- Holds the female half of an ear tag on the lower jaw of a tagging tool until the tag locks.
- Datum: the axis of an M4 screw (head 9.4 mm) that fixes the clip to a sprung plunger, and the flat bed round it. Forward is toward the jaw's tip; mm.
- The plunger lifts the clip 3.2 and pulls it down with up to 8 N.
- Two cheeks, 9.6 to about 18 forward, stand 3.2 above the bed. The slot between them is 13 wide and 1.8 deep below the bed.
- Tag centre: 30.6 forward. The flange is 28–30 across and up to 2.5 thick, on a face 1.3 below the bed that ends 40.2 forward.
- A 7 mm point passes down through the tag's centre.
- The tag slides in and out from the front.
- The other jaw sweeps past 9.5 behind the screw.
- Wet, dirty work; 20,000 a year.

The point has to pass where the clip must press, so the front is a fork. It is 16 mm wide with a 10 mm gap, which leaves 1.5 mm on each side of the point. The prongs slope down to heels 37.2 mm forward, 6.6 mm ahead of the tag's centre, and then turn up 10° as a lead-in.

One screw would let the clip swing. Two ears turned down from the waist run in the slot, 12.6 mm over their outsides, so they have 0.2 mm a side. At full lift they are still 1.5 mm deep between the cheeks.

Behind the waist a step drops 3.2 mm to the tail, which lies on the bed and ends 8.9 mm behind the screw.

With 8 N at the heels, the 7.8 mm waist sees about 270 MPa in 0.8 mm strip. I use stainless 420, stamped and bent soft in a progressive die, then hardened. The inside bend radii are 1.2 mm or more, so the strip does not crack.

The model, in CadQuery:

```python
"""Tag clip. Lies as on the lower jaw: the tail on the bed, a step, a waist with ears between the cheeks, and a fork that slopes to the jaw's tip.

The screw's axis is at X = -34.4, Z = 0, and the bed at Y = 0. Forward is -X, up is +Y.
"""

from math import cos, radians, sin, tan
import cadquery as cq

PIN_X = -65
NOSE_Y = -1.3
CHEEK_FRONT = -54.5
CHEEK_BACK = -44
SLOT_W = 13
SLOT_Y = -1.8
CLIP_T, CLIP_W, CLIP_R = 0.8, 16, 1.2
CLIP_END = -25.5
CLIP_RISER, CLIP_RISE, CLIP_STEP = -41.6, 3.2, 75   # place, height and angle of the step
CLIP_KNEE, CLIP_KNEE_R, CLIP_SLOPE = -50, 4, 11.5
CLIP_DROP = CLIP_RISE - NOSE_Y - 0.1                # from the knee to the heels, which press the tag onto the jaw's tip
CLIP_HEEL = CLIP_KNEE - CLIP_DROP / tan(radians(CLIP_SLOPE))
CLIP_TIP, TOE_ANGLE = -75.5, 10                     # the prongs' ends turn up as a lead-in
CLIP_HOLE_D, CLIP_CORNER, NOTCH_R = 4.2, 1.2, 0.4
FORK_W, WAIST_W, WAIST_BACK = 10, 7.8, CHEEK_BACK + 0.3     # the fork, and the waist between the cheeks
CLIP_PLAN = [(CLIP_END, CLIP_W / 2, CLIP_CORNER), (WAIST_BACK, CLIP_W / 2, NOTCH_R), (WAIST_BACK, WAIST_W / 2, NOTCH_R),
             (CHEEK_FRONT, WAIST_W / 2, CLIP_CORNER), (CHEEK_FRONT, CLIP_W / 2, CLIP_CORNER), (CLIP_TIP, CLIP_W / 2, CLIP_CORNER),
             (CLIP_TIP, FORK_W / 2, CLIP_CORNER), (PIN_X + FORK_W / 2, FORK_W / 2, FORK_W / 2 - 0.5)]   # one side: x, z, radius
EAR_X, EAR_L, EAR_SPAN, EAR_Y = -47, 4.4, SLOT_W - 0.4, SLOT_Y + 0.3
PLUNGER_X = -34.4


def outline(plane, corners):
    """A closed wire on a workplane through corners (x, y, radius)."""
    points = [cq.Vector(x, y) for x, y, _ in corners]
    for i, (_, _, r) in enumerate(corners):
        p = points[i]
        u = (points[i - 1] - p).normalized()
        v = (points[(i + 1) % len(points)] - p).normalized()
        half = u.getAngle(v) / 2
        start, end = p + u * (r / tan(half)), p + v * (r / tan(half))
        plane = plane.lineTo(start.x, start.y) if i else plane.moveTo(start.x, start.y)
        if r:
            middle = p + (u + v).normalized() * (r / sin(half) - r)
            plane = plane.threePointArc((middle.x, middle.y), (end.x, end.y))
    return plane.close()


def strip(path):
    """The corners of a strip, CLIP_T thick, centred on a path of (x, y, inside radius)."""
    points = [cq.Vector(x, y) for x, y, _ in path]
    normals = [cq.Vector(0, 0, 1).cross(b - a).normalized() for a, b in zip(points, points[1:])]
    sides = []
    for d in (CLIP_T / 2, -CLIP_T / 2):
        side = []
        for p, (_, _, r), n, m in zip(points, path, normals[:1] + normals, normals + normals[-1:]):
            q = p + (n + m) * (d / (1 + n.dot(m)))
            outside = d * n.cross(m).z < 0
            side.append((q.x, q.y, r + CLIP_T if r and outside else r))
        sides.append(side)
    return sides[0] + sides[1][::-1]


mid = CLIP_T / 2
top, ear = CLIP_RISE + mid, EAR_SPAN / 2 - mid
heel_y = top - CLIP_DROP
toe = radians(TOE_ANGLE)

profile = strip([(CLIP_END, mid, 0), (CLIP_RISER + CLIP_RISE / tan(radians(CLIP_STEP)), mid, CLIP_R),
                 (CLIP_RISER, top, CLIP_R), (CLIP_KNEE, top, CLIP_KNEE_R), (CLIP_HEEL, heel_y, CLIP_R),
                 (CLIP_HEEL - 10 * cos(toe), heel_y + 10 * sin(toe), 0)])
clip = outline(cq.Workplane("XY"), profile).extrude(CLIP_W / 2, both=True)

plan = (
    outline(cq.Workplane("XZ"), CLIP_PLAN + [(x, -z, r) for x, z, r in reversed(CLIP_PLAN)])
    .moveTo(PLUNGER_X, 0)
    .circle(CLIP_HOLE_D / 2)
    .extrude(2 * top, both=True)
)
clip = clip.intersect(plan)

ears = outline(
    cq.Workplane("YZ", origin=(EAR_X, 0, 0)),
    strip([(EAR_Y, -ear, 0), (top, -ear, CLIP_R), (top, ear, CLIP_R), (EAR_Y, ear, 0)]),
).extrude(EAR_L / 2, both=True)
clip = clip.union(ears).edges("|Z").edges("<Y").fillet(NOTCH_R)

result = clip
```
